This part is the right-hand pivot of a robot's wrist, and a fast shaft runs through it. Distances in mm run outward along the pivot axis from the wrist's centre.

- Wrist body: bore 50, face at 40 on the floor of a recess 72 across and 5 deep, six M4 threads on 61. An O-ring 51 x 1.5 lies in that face.
- Pivot bearing, 50 x 72 x 12, at 50 to 62: its inner ring must slide on this part, with 0.5 of float.
- Shaft bearings, 15 x 28 x 7, at 27 to 34 (held fast) and 55 to 62 (free to slide, 0.5 of float).
- Lip seal, 15 x 24 x 7, at 35 to 42, keeps gear grease inside.
- Inner bearing and seal go in from the wrist's centre, the shaft from outside.
- Radial load on the pivot: up to 2.3 kN.
- 400 a year.

Everything here is concentric, so it is one turned piece of C45 with the ball bearing seats ground. The load is small for it: 2.3 kN acting 11 mm outside the flange gives under 2 MPa in the 53 mm neck. The fits decide the design.

Inside, the bore steps from 28 to 24 to 22 mm as seen from the wrist's centre, so that the seal and then the inner bearing each go in to a shoulder. The inner seat is 0.01 mm tight. The outer one is 0.01 mm loose, and its shoulder lies 0.5 mm back, so the shaft can grow with heat. The pivot seat is ground to 49.99 mm for the same reason.

The flange is 70 mm across and covers the O-ring. It is 5 mm thick: M4 cap heads then end at 49 mm, 1 mm short of the pivot bearing.

CAD program (build123d, mm):

```python
"""Trunnion."""

import math
from typing import NamedTuple
from build123d import *

DRAFT = 1.5  # degrees, for cast walls; this turned part has none
LEAD = 0.6  # lead-in chamfer of pilots and seats
BREAK = 0.4  # chamfer of the milled edges that a hand meets
PLAY = 0.04  # comes off a pilot's diameter
GRIP = 0.01  # on a ball bearing seat's diameter: tight for a ring that is held fast, loose for one that slides
FLOAT = 0.5  # is left before the shoulder of a ring that floats
PITCH = {3: 0.5, 4: 0.7, 5: 0.8, 6: 1.0, 8: 1.25, 10: 1.5, 12: 1.75, 16: 2.0, 25: 1.5}
CLEAR = {3: 3.4, 4: 4.5, 5: 5.5, 6: 6.6, 8: 9, 10: 11, 12: 13.5, 16: 18}
CAP_HEAD = {3: (5.5, 2.5), 4: (7, 3), 5: (8.5, 4), 6: (10, 5), 8: (13, 6), 10: (16, 8), 12: (18, 10), 16: (24, 14)}  # ISO 4762: across, key
SUB = Mode.SUBTRACT


def top(z, x=0, y=0):
    return Plane((x, y, z), (1, 0, 0), (0, 0, 1))


def polar(radius, angle, x=0, y=0):
    return x + radius * math.cos(math.radians(angle)), y + radius * math.sin(math.radians(angle))


def circle_of(pcd, count, start=0):
    return [polar(pcd / 2, start + 360 * k / count) for k in range(count)]


def corners(points):
    """A polygon's corners (x, y[, radius]) as the circles that round them, anticlockwise; a hollow corner has a negative radius."""
    if sum(a[0] * b[1] - b[0] * a[1] for a, b in zip(points, points[1:] + points[:1])) < 0:
        points = points[::-1]
    circles = []
    for before, here, after in zip(points[-1:] + points[:-1], points, points[1:] + points[:1]):
        radius = here[2] if len(here) > 2 else 0
        u, v = ((Vector(p[:2]) - Vector(here[:2])).normalized() for p in (before, after))
        centre = Vector(here[:2]) + (u + v) * (radius / abs(u.cross(v).Z)) if radius else Vector(here[:2])
        circles.append((centre.X, centre.Y, math.copysign(radius, v.cross(u).Z)))
    return circles


def grown(circles, by):
    return [(x, y, r + by) for x, y, r in circles]


def tangents(circles):
    """The straight runs of a band laid anticlockwise round the circles: start, end and outward direction of each."""
    runs = []
    for (x0, y0, r0), (x1, y1, r1) in zip(circles, circles[1:] + circles[:1]):
        out = math.degrees(math.atan2(y1 - y0, x1 - x0) - math.acos(max(-1, min(1, round((r0 - r1) / math.hypot(x1 - x0, y1 - y0), 12)))))
        runs.append((polar(r0, out, x0, y0), polar(r1, out, x1, y1), out))
    return runs


def outline(circles):
    """The face inside that band: arcs and their tangents."""
    if len(circles) == 1:
        return Face(Wire.make_circle(circles[0][2], top(0, *circles[0][:2])))
    runs, edges = tangents(circles), []
    for (x, y, r), (_, arrive, way_in), (leave, end, way_out) in zip(circles, runs[-1:] + runs[:-1], runs):
        if abs(r) > 1e-6:
            turn = (way_out - way_in) % 360 if r > 0 else -((way_in - way_out) % 360)
            edges.append(Edge.make_three_point_arc(arrive, polar(r, way_in + turn / 2, x, y), leave))
        if math.dist(leave, end) > 1e-4:
            edges.append(Edge.make_line(leave, end))
    return Face(Wire(edges))


def prism(face, circles, start, end):
    """An outline extruded between two heights over a face."""
    return Solid.extrude(face.offset(start) * outline(circles), face.z_dir * (end - start))


def leaned(circles, rise, draft=DRAFT):
    """What draft leaves of an outline at a height over its foot."""
    return grown(circles, -abs(rise) * math.tan(math.radians(draft)))


def drafted(face, circles, start, end, edge=0, draft=DRAFT):
    """An outline drawn from one height to another with draft, and the far edge rounded."""
    with BuildPart() as part:
        loft([face.offset(start) * outline(circles), face.offset(end) * outline(leaned(circles, end - start, draft))], ruled=True)
        if edge:
            fillet(part.faces().sort_by(Axis(face.origin, face.z_dir))[-1 if end > start else 0].edges(), edge)
    return part.part


def turned(profile, face=Plane.XY):
    """A profile of (radius, height[, corner radius]) revolved about the face's normal."""
    section = Plane(face.origin, face.x_dir, -face.y_dir) * outline(corners(list(profile)))
    return Solid.revolve(section, 360, Axis(face.origin, face.z_dir))


def eased(profile, by=0.5):
    """A turned profile with its square outer corners chamfered."""
    ring = [p[:2] for p in corners(profile)]
    out = []
    for before, here, after in zip(ring[-1:] + ring[:-1], ring, ring[1:] + ring[:1]):
        u, v = Vector(before) - Vector(here), Vector(after) - Vector(here)
        if here[0] and v.normalized().cross(u.normalized()).Z > 0.9 and min(u.length, v.length) > 2.2 * by:
            out += [tuple(Vector(here) + w.normalized() * by)[:2] for w in (u, v)]
        else:
            out.append(here)
    return out


def stepped(outside, inside=None):
    """A turned profile from lists of (diameter, from, to) along the axis."""
    inside = inside or [(0, outside[0][1], outside[-1][2])]
    return eased([(d / 2, z) for d, *ends in outside for z in ends] + [(d / 2, z) for d, *ends in inside for z in ends][::-1])


class Holes(NamedTuple):
    """Like holes that enter a face. A tapped hole has its thread's diameter and length; sink is a counterbore's diameter, and its height over the face;
    the mouth of a hole that stays open is broken by a countersink."""
    name: str
    face: Plane
    at: list
    d: float
    depth: float
    kind: str = "drill"
    through: bool = False
    sink: tuple = ()
    point: float = 140
    broken: bool = False

    @property
    def core(self):
        """The drill's diameter."""
        return round(self.d - PITCH[self.d] + 0.01, 1) if self.kind == "tap" else self.d

    @property
    def drilled(self):
        """The depth of the drill's full diameter."""
        return self.depth + (0 if self.through else 2.5 * PITCH[self.d] if self.kind == "tap" else 1 if self.kind == "ream" else 0)

    def solids(self):
        point = 0 if self.through else self.core / 2 / math.tan(math.radians(self.point / 2))
        profile = [(0, 0.5), (self.d / 2, 0.5), (self.d / 2, -self.depth - 0.5 * self.through)]
        if self.sink:
            profile[:2] = [(0, self.sink[1]), (self.sink[0] / 2, self.sink[1]), (self.sink[0] / 2, 0), (self.d / 2, 0)]
        if self.broken:
            profile[1:2] = [(self.d / 2 + BREAK + 0.5, 0.5), (self.d / 2, -BREAK)]
        if self.kind == "tap" and not self.through:
            profile += [(self.core / 2, -self.depth), (self.core / 2, -self.drilled)]
        if self.kind == "ream":
            profile[-1] = (self.d / 2, -self.drilled)
        hole = turned(profile + [(0, profile[-1][1] - point)])
        return [hole.moved(place) for place in self.places()]

    def places(self, above=0):
        return [Location(self.face) * Pos(x, y, above) for x, y in self.at]

    def threads(self):
        return [{"male": False, "d": self.d, "pitch": PITCH[self.d], "from": tuple(p.position), "to": tuple((p * Pos(0, 0, -self.depth)).position)} for p in self.places()]


def cleared(name, face, at, screw, depth, sink=0):
    """Through holes for screws whose heads bear on the face; sink: the height of their counterbores."""
    return Holes(name, face, at, CLEAR[screw], depth, "drill", True, (CAP_HEAD[screw][0] + (1 if screw < 8 else 2), sink) if sink else ())


class Seat(NamedTuple):
    """A round seat, bore or spot face, cut from its floor up to a height. A fit has a lead-in at that height."""
    name: str
    face: Plane
    d: float
    height: float
    fit: bool = False

    def solids(self):
        r, h = self.d / 2, self.height
        mouth = [(r, h - LEAD), (r + LEAD, h), (0, h)] if self.fit else [(r, h), (0, h)]
        return [turned([(0, 0), (r, 0), *mouth], self.face)]


class Chamfer(NamedTuple):
    """Breaks the edge that an outline makes on a face: round a boss, or at the mouth of a hollow."""
    name: str
    face: Plane
    circles: list
    mouth: bool = False

    def solids(self):
        if self.mouth:
            return [drafted(self.face, grown(self.circles, BREAK + 0.1), 0.1, -BREAK - 0.1, draft=45)]
        return [prism(self.face, grown(self.circles, 2), -BREAK - 1, 0.1).cut(drafted(self.face, grown(self.circles, 1), -BREAK - 1, 0.1, draft=45))]


def machine(cuts):
    """Takes the cuts out of the part that is being built."""
    stage = lambda cut: 2 if isinstance(cut, Holes) else isinstance(cut, Chamfer) or isinstance(cut, Seat) and cut.fit
    for k in range(3):  # faces, fits and chamfers, holes
        if tools := [solid for cut in cuts if stage(cut) == k for solid in cut.solids()]:
            add(tools, mode=SUB)


TRUNNION_BOLTS = circle_of(61, 6)
TRUNNION_FACE_Y = -40
TRUNNION_PILOT = 50
TRUNNION = stepped([(38, 27, 34), (TRUNNION_PILOT - PLAY, 34, -TRUNNION_FACE_Y), (70, -TRUNNION_FACE_Y, 45), (53, 45, 50 - FLOAT), (50 - GRIP, 50 - FLOAT, 62)],
                   [(28 - GRIP, 27, 34), (24, 34, 42), (22, 42, 55 - FLOAT), (28 + GRIP, 55 - FLOAT, 62)])
TRUNNION_HOLES = cleared("screws", top(45), TRUNNION_BOLTS, 4, 5)
profile = TRUNNION
cuts = [TRUNNION_HOLES]

with BuildPart() as part:
    with BuildSketch(Plane.XZ):
        add(outline(corners(profile)))
    revolve(axis=Axis.Z)
    machine(cuts)

result = part.part
```
